The folding arm of a drone is slowed by a friction brake on its hinge pin. This washer passes the spring force to one of the friction linings, and turns with the pin.

Sizes about the pin's axis, in mm:
- Pin: 5.96 diameter, with two flats 5 apart where the washer sits.
- Lining on one side: 12 outside, 6.2 inside, friction up to 0.35.
- Disc springs on the other side: 12.5 outside, pressing with 2 kN; a lock nut lies behind them.
- The washer must slide along the pin as the springs settle, but not turn on it; otherwise the nut could be dragged round.
- Torque from the lining: about 3 N m.
- Outdoors, damp.
- 300 a year.

The pin's flats are only about 3.2 mm long, and they take the lining's whole 3 N m. That bears hard on the hole's edges, so the washer is hard stainless spring steel, which also resists damp, and 2 mm thick for contact length.

The hole is a 6.2 mm circle cut off by two flats 5.1 mm apart. With 0.1 mm across the flats it slides freely along the pin, yet takes up the turn almost at once. The lock nut and springs then turn with the pin too, and see no friction torque that could loosen them.

Outside it is a plain 12.5 mm disc. That supports the disc springs to their edge and covers the whole 12 mm lining, so the lining wears flat. Laser cutting makes the keyed hole and the outline in one setting, and tumbling takes off the burr that would score the lining.

The model, in CadQuery:

```python
"""Keyed washer."""

import cadquery as cq

FOLD_PIN = 6
KEYED_WASHER = 2
SPRING_PACK = (12.5, 4.35)
PIN_FLATS = 5

key = (
    cq.Workplane("XY")
    .circle(FOLD_PIN / 2 + 0.1)
    .extrude(KEYED_WASHER)
    .intersect(
        cq.Workplane("XY")
        .rect(PIN_FLATS + 0.1, 2 * FOLD_PIN)
        .extrude(KEYED_WASHER)
    )
)
washer = (
    cq.Workplane("XY")
    .circle(SPRING_PACK[0] / 2)
    .extrude(KEYED_WASHER)
    .cut(key)
)

result = washer
```
